When a mobile robot is lifted, its sprung wheels drop until something soft stops them. That stop sits round a vertical 12 mm steel guide, on a flat floor plate. The aluminium carrier above rides 21 mm over the plate and must be stopped after 18 mm of drop; its underside has a 21 mm bore round the guide, in which a sealed ball bush begins 0.5 mm up. Each stop holds about 60 N at rest, with a knock on arrival. A cut-out in the plate begins 15 mm from the guide's axis. Volume is 4,000 a year, and the place is reached only by taking the running gear apart, so the part must stay where it is put.

The travel fixes the height: 21 less 18 mm leaves 3 mm, a stock thickness of rubber sheet. A flat ring can be die-cut from natural rubber, with no mould to pay for.

The outside is 26 mm. It has to be larger than the carrier's 21 mm bore, or the end of the ball bush would land on it. At 13 mm radius it also ends 2 mm short of the cut-out. The carrier meets a ring from 21 to 26 mm across, 185 mm², so 60 N presses with 0.3 MPa, which is light for rubber.

The bore is 11.2 mm, 0.8 mm under the guide. That grip keeps the ring down on the plate without adhesive.

The part in CadQuery (millimetres):

```python
"""Buffer."""

import cadquery as cq

GUIDE_D = 12
BUFFER_D = 26
BUFFER_T = 3

outside = BUFFER_D
bore = GUIDE_D - 0.8

result = cq.Workplane("XY").circle(outside / 2).circle(bore / 2).extrude(BUFFER_T)
```
